The last two axes of a welding arm cross in this housing. It swings with the fifth and holds the bevel gears of the sixth, in grease.

Origin where the axes cross; x along the tool, y along the swing axis.
- +y: a reducer's output disc, 62 across, face at y = 50, with eight M4 threads on a 46 circle. Peak torque 74 N m. The reducer's still case, 74 across, ends at y = 54; its hollow input shaft, 26 across, turns inside the disc and reaches y = 49.
- On that axis: a 12 mm shaft from the reducer's side, in a 12 × 24 × 6 bearing at y = 40 to 46.
- +x: a bearing housing with a 78 pilot; flange face at x = 62, twelve M3 screws on an 89 circle.
- −x: a 45 mm spindle tail leaves through a 45 × 55 × 7 seal at x = −42 to −35.
- −y: open for fitting the shaft with its gear; a cap with a 60 pilot closes it at y = −53, with four M4 screws on a 72 circle.
- Light, spatter-proof, 30 a year.

Four openings on two crossing axes make a shape that would be mostly chips from solid. I sand-cast it in A356: a barrel 100 across along x, crossed by a boss 84 across along y. One T-shaped core forms the gear room.

Milling comes from three sides. From +x a 78 bore goes in to x = 8, leaving a barrel wall of 11 for the M3 threads. From −y a 60 bore runs to y = 40, wide enough to pass the gear and reach the reducer's screws.

There a 10 mm wall stands between gears and reducer. It holds the shaft's bearing and takes the disc in a recess 3 deep. The M4 heads are sunk 4, so 6 remains under them. At 74 N m each screw sees 74 / (8 × 0.023) = 400 N.

O-ring grooves at the two flanges and the seal's seat at −x keep the grease in at those three openings. Two 4 mm holes let gauge pins find the zero of both axes.

The model, in build123d:

```python
"""Wrist housing."""

import functools
import math
from collections import namedtuple
from build123d import *

PX = (1, 0, 0)
PY = (0, 1, 0)
NY = (0, -1, 0)
UP = (0, 0, 1)
DOWN = (0, 0, -1)
CUT = Mode.SUBTRACT


def at(x=0, y=0, z=0, up=UP, along=None):
    """A place whose z axis points up and whose x axis points along."""
    return Location(Plane((x, y, z), x_dir=along or (PY if up[0] else PX), z_dir=up))


def ring(d, count, start=0):
    turns = [math.radians(start + 360 * k / count) for k in range(count)]
    return [(d / 2 * math.cos(t), d / 2 * math.sin(t)) for t in turns]


CLEAR = {3: 3.4, 4: 4.5, 5: 5.5, 6: 6.6, 8: 9, 10: 11, 12: 13.5, 16: 17.5, 20: 22}
PRESS = 0.01  # of a bearing's outer ring in its seat
GROOVE = (1.4, 0.8)  # width and depth, as shares of an O-ring's cord
STOCK = 3  # on the machined faces of castings
Wave = namedtuple("Wave", "flange thick circle count screw pilot sunk out length bore shaft face out_circle out_count out_screw hub in_circle in_screw")
WRIST_UNIT = Wave(95, 8, 84, 12, 3, 74, 25.5, 19, 51.5, 21, 26, 62, 46, 8, 4, 34, 27.5, 3)  # size 20
ZERO_HOLE = (4, 6)  # reamed on both sides of each joint: gauge pins in a pair line up at the joint's zero
TUBE_SEAL = (55, 45, 7)  # on the spindle's tail
WRIST_FACE, WRIST_R, WRIST_BACK, WRIST_BOSS_R, WRIST_CAP_Y, WRIST_WALL, J6_SEAT = 50, 50, -44, 42, -53, 40, 62
J6_NOSE, J6_NOSE_HOLES, J6_TAIL_X, J6_TAIL_SEAL_X = (78, 98, 8), ring(89, 12, 15), -46, -42  # pilot, flange, its thickness
WRIST_CAP_PILOT = 60
WRIST_CAP_HOLES = ring(72, 4, 45)


def outline(points):
    """A face through corners (x, y) or (x, y, radius)."""
    runs = []
    for k, point in enumerate(points):
        here = Vector(*point[:2])
        if len(point) == 2 or not point[2]:
            runs.append([here])
            continue
        back, ahead = ((Vector(*p[:2]) - here).normalized() for p in (points[k - 1], points[(k + 1) % len(points)]))
        half = math.acos(back.dot(ahead)) / 2
        leg, inset = point[2] / math.tan(half), point[2] / math.sin(half) - point[2]
        runs.append([here + back * leg, here + (back + ahead).normalized() * inset, here + ahead * leg])
    edges = [Edge.make_three_point_arc(*run) for run in runs if len(run) == 3]
    edges += [Edge.make_line(a[-1], b[0]) for a, b in zip(runs, runs[1:] + runs[:1]) if (a[-1] - b[0]).length > 1e-6]
    face = Face(Wire(edges))
    return face if face.normal_at().Z > 0 else -face


def oblong(w, h, x=0, y=0, r=0):
    return [(x - w / 2, y - h / 2, r), (x + w / 2, y - h / 2, r), (x + w / 2, y + h / 2, r), (x - w / 2, y + h / 2, r)]


def prism(section, z0, z1, face=Location(), mode=Mode.ADD, taper=0):
    """Extrudes a section, or a list of its corners, from z0 to z1 over a face."""
    section = outline(section) if isinstance(section, list) else section
    extrude(face * Pos(0, 0, z0) * section, amount=z1 - z0, taper=taper, mode=mode)


def spun(profile, face=Location(), mode=Mode.ADD):
    """Revolves corners (radius, z) about a face's z axis."""
    revolve(face * Plane.XZ.location * outline(profile), Axis(face.position, Plane(face).z_dir), mode=mode)


def ridged(low, high, face):
    """Trims a casting between low and high on a face's x, with draft from a parting on the face's y = 0."""
    reach = 200
    lean = reach * math.tan(math.radians(1.5))
    prism([(low, 0), (low + lean, -reach), (high - lean, -reach), (high, 0), (high - lean, reach), (low + lean, reach)], -2 * reach, 2 * reach, face, Mode.INTERSECT)


def rod(d, z0, z1, face=Location(), mode=Mode.ADD):
    with Locations(face * Pos(0, 0, (z0 + z1) / 2)):
        Cylinder(d / 2, abs(z1 - z0), mode=mode)


def holes(face, spots, d, depth):
    """Holes down from a face; threads are drawn at their major diameter."""
    with Locations(*on(face * Pos(0, 0, -depth / 2), spots)):
        Cylinder(d / 2, depth, mode=CUT)


def on(face, spots):
    return [face * Pos(*spot) for spot in spots]


Seat = namedtuple("Seat", "face d rise open fit", defaults=(0, False))  # a round cut that rises from its floor; open: cored already
Flat = namedtuple("Flat", "face w h rise")  # a faced area
Drilled = namedtuple("Drilled", "face spots d depth reamed flat", defaults=(False, False))
Blind = namedtuple("Blind", "face d depth")  # a hole that ends in the drill's point


def cord_for(pilot):
    return 2 if pilot > 100 else 1.5


def ring_groove(face, pilot):
    """The corner round a pilot in which a flange squeezes an O-ring by a fifth"""
    cord = cord_for(pilot)
    return Seat(face * Pos(0, 0, -GROOVE[1] * cord), pilot + 2 * GROOVE[0] * cord, GROOVE[1] * cord, pilot)


def zero_hole(x, y, z, out):
    """A mastering hole that starts just outside a link's skin."""
    d, depth = ZERO_HOLE
    return Blind(at(x, y, z, out) * Pos(0, 0, 2), d, depth + 2)


def machined(cuts):
    for cut in cuts:
        if isinstance(cut, Seat):
            rod(cut.d, 0, cut.rise, cut.face, CUT)
        elif isinstance(cut, Flat):
            prism(oblong(cut.w, cut.h), 0, cut.rise, cut.face, CUT)
        elif isinstance(cut, Blind):
            spun([(0, -cut.depth - 0.3 * cut.d), (cut.d / 2, -cut.depth), (cut.d / 2, 0), (0, 0)], cut.face, CUT)
        else:
            holes(*cut[:4])


def output_holes(unit):
    return ring(unit.out_circle, unit.out_count, 180 / unit.out_count)


WRIST_SIDE, WRIST_CAP_FACE, J6_UNIT_FACE = at(0, WRIST_WALL, 0, NY), at(0, WRIST_CAP_Y, 0, NY), at(J6_SEAT, up=PX)
WRIST_CUTS = [
    Seat(at(0, WRIST_FACE + 3, 0, PY), 2 * WRIST_BOSS_R + 6, 2 * STOCK),
    Seat(at(0, WRIST_FACE, 0, PY), WRIST_UNIT.face, 3, 0, True),
    Seat(at(0, WRIST_FACE - 2, 0, PY), 30, 2),
    Seat(WRIST_CAP_FACE, 2 * WRIST_BOSS_R + 6, 2 * STOCK, 50),
    Seat(WRIST_SIDE, WRIST_CAP_PILOT, WRIST_WALL - WRIST_CAP_Y),
    Seat(WRIST_SIDE * Pos(0, 0, -9), 20, 9),
    Seat(WRIST_SIDE * Pos(0, 0, -6), 24 - PRESS, 6, 20, True),  # bearing 6901
    Drilled(at(0, WRIST_FACE, 0, PY), output_holes(WRIST_UNIT), CLEAR[WRIST_UNIT.out_screw], WRIST_FACE - WRIST_WALL),
    Drilled(WRIST_CAP_FACE, WRIST_CAP_HOLES, 4, 9),
    Drilled(WRIST_SIDE, output_holes(WRIST_UNIT), 7.5, WRIST_UNIT.out_screw, flat=True),
    ring_groove(WRIST_CAP_FACE, WRIST_CAP_PILOT),
    Seat(J6_UNIT_FACE, 2 * WRIST_R + 8, 2 * STOCK, 60),
    Seat(at(8, up=PX), J6_NOSE[0], J6_SEAT - 8, 60, True),
    ring_groove(J6_UNIT_FACE, J6_NOSE[0]),
    Seat(at(J6_TAIL_SEAL_X, up=PX), TUBE_SEAL[0], TUBE_SEAL[2] + 2, 38, True),
    Seat(at(J6_TAIL_X - 1, up=PX), TUBE_SEAL[1] + 1, J6_TAIL_SEAL_X - J6_TAIL_X + 1, 38),
    Drilled(J6_UNIT_FACE, J6_NOSE_HOLES, 3, 10),
]
WRIST_ZERO = [zero_hole(0, WRIST_FACE - 5, -WRIST_BOSS_R, DOWN), zero_hole(J6_SEAT - 8, 0, WRIST_R, UP)]


@functools.cache
def wrist_skin():
    front, side, cap = J6_SEAT + STOCK, WRIST_FACE + 3 + STOCK, WRIST_CAP_Y - STOCK
    with BuildPart() as skin:
        spun([(0, WRIST_BACK - 2), (WRIST_R - 2, WRIST_BACK, 18), (WRIST_R, 10), (WRIST_R, front + 1), (0, front + 1)], at(up=PX))
        rod(2 * WRIST_BOSS_R, cap - 1, side + 1, at(up=PY))
        ridged(2 * WRIST_BACK, front, at(up=NY))
        ridged(cap, side, at(up=PX))
    return skin.part


@functools.cache
def wrist_core():
    with BuildPart() as core:
        spun([(0, WRIST_BACK - 26), (19, WRIST_BACK - 25), (19, WRIST_BACK + 8), (33, WRIST_BACK + 9, 8), (33, J6_SEAT + 28), (0, J6_SEAT + 30)], at(up=PX))
        spun([(0, WRIST_CAP_Y - 27), (27, WRIST_CAP_Y - 25), (27, 0), (0, 0)], at(up=PY))
    return core.part


skin = wrist_skin()
core = wrist_core()
cuts = WRIST_CUTS + WRIST_ZERO

with BuildPart() as link:
    add(skin)
    add(core, mode=CUT)
    machined(cuts)

result = link.part
```
